The drone's landing loops lean outward and would spread under load, so a 22 mm tube ties the left one to the right. We need the piece that fixes this tie to a loop, and at the same time joins the loop's front and rear tubes.

Those two tubes are 38 mm in diameter and meet at the origin with a 2 mm gap; x runs along them. The tie leaves along z, toward the aircraft's middle. It ends 22 mm from their axis, and has a cross hole for an M5 bolt, parallel to x, at z = 42. From the far side a half shell 106 mm long closes on the tubes, with M4 screws at x = ±42, y = ±30 and its face at z = -0.3.

A hard landing pulls the tie with about 360 N, and passes up to 510 N between the landing tubes. Mud, stubble and spray; 16,000 a year.

Two joints meet here, so I put both in one moulding: a half shell for the landing tubes, and a socket standing on it for the tie. It is PA6-GF30, injection moulded, because a round socket growing out of a half round shell would take long to machine.

The half shell is 106 mm long, with walls of 4.5 mm toward the ends and 3 mm between. It stops 0.3 mm short of the parting plane, so the four screws squeeze the tubes and not the ears.

The socket reaches to z = 56 and takes in 34 mm of the tie, whose end stands on the shell's back. Its bore opens by 0.5° of draft toward the mouth, and its wall is 3.5 to 4 mm. The M5 bolt hole is drilled afterwards, since it lies across the mould's pull. Its middle lies 14 mm from the mouth, which leaves 11.4 mm of material. At 360 N the bolt presses on two walls of about 3.7 mm with some 10 MPa.

The model, in build123d:

```python
"""Tie clamp. The inner half of a clamp, with the socket for the tie."""

from collections import namedtuple
from build123d import *

DRAFT = 1
COARSE = {3: 0.5, 4: 0.7, 5: 0.8, 6: 1, 8: 1.25, 10: 1.5}
SEAM = 0.3  # the halves of a clamp stand so far off its middle, so that their screws squeeze the tube
LEG_D = 38
TIE_D = 22
TIE_SOCKET = (22, 56)
TIE_BOLT_Z = 42
X = Vector(1, 0, 0)
CUT = Mode.SUBTRACT
Hole = namedtuple("Hole", "at along d depth kind", defaults=["drill"])  # kind: drill, tap, ream, or flat for a spot face


def plan(z):
    return Plane.XY.offset(z)


def front(x):
    """Sketched in y and z."""
    return Plane.YZ.offset(x)


def outline(plane, points, radius=0):
    """A polygon with round corners; a third number on a point is that corner's own radius."""
    clockwise = sum(a[0] * b[1] - a[1] * b[0] for a, b in zip(points, [*points[1:], points[0]])) < 0
    with BuildSketch(plane) as sketch:
        Polygon(*[tuple(p[:2]) for p in (reversed(points) if clockwise else points)], align=None)
        for p in points:
            if r := p[2] if len(p) > 2 else radius:
                fillet(sketch.vertices().sort_by_distance((p[0], p[1], 0))[0], r)
    return sketch.sketch


def slab(plane, a0, a1, b0, b1, radius=0):
    return outline(plane, [(a0, b0), (a1, b0), (a1, b1), (a0, b1)], radius)


def discs(plane, d, places=((0, 0),)):
    with BuildSketch(plane) as sketch:
        with Locations(*places):
            Circle(d / 2)
    return sketch.sketch


def turned(points, radius=0):
    """The half section (r, z) of a piece that is revolved about z."""
    return outline(Plane.XZ, points, radius)


def drills(holes):
    """What drill, tap and reamer take out. Threads stand at their major diameter, with the tap drill running on."""
    cutters = []
    for at, along, d, depth, kind in holes:
        r, deep = ((d - COARSE[d]) / 2, depth + 2 * COARSE[d]) if kind == "tap" else (d / 2, depth)
        run_on = [(r, depth), (r, deep)] if kind == "tap" else []
        with BuildPart() as cutter:
            revolve(turned([(0, -0.5), (d / 2, -0.5), (d / 2, depth), *run_on, (0, deep + (0 if kind == "flat" else 0.6 * r))]))
        cutters.append(Plane(at, z_dir=along) * cutter.part)
    return cutters


LEG_CLAMP_SCREWS = [(x, y) for x in (-42, 42) for y in (-30, 30)]


def clamp_half():
    with BuildPart() as part:
        revolve(outline(plan(0), [(-54, 0), (-53, 23.5), (-32, 23.5), (-30, 22), (30, 22), (32, 23.5), (53, 23.5), (54, 0)]), Axis.X, 180)
        for x, y in LEG_CLAMP_SCREWS[::2]:
            extrude(slab(plan(0), x - 8, x + 8, y - 6, 6 - y, 6), 4.5, taper=2)
        extrude(discs(front(0), LEG_D), 60, both=True, mode=CUT)
        extrude(discs(plan(0), 4.5, LEG_CLAMP_SCREWS), 5, taper=-DRAFT, mode=CUT)
        split(bisect_by=plan(SEAM))
    return part.part


TIE_CLAMP_HOLE = Hole((TIE_D / 2 + 4, 0, TIE_BOLT_Z), -X, 5.2, TIE_D + 9)
machined = True

root, mouth = TIE_SOCKET[0] - 10, TIE_SOCKET[1]
with BuildPart() as part:
    extrude(discs(plan(mouth), TIE_D + 7.6), root - mouth, taper=-0.6)
    extrude(discs(plan(root), TIE_D - 0.1), mouth - root, taper=-0.5, mode=CUT)
    extrude(discs(front(0), LEG_D + 2), 20, both=True, mode=CUT)
    add(clamp_half())
    if machined:
        add(drills([TIE_CLAMP_HOLE]), mode=CUT)

result = part.part
```
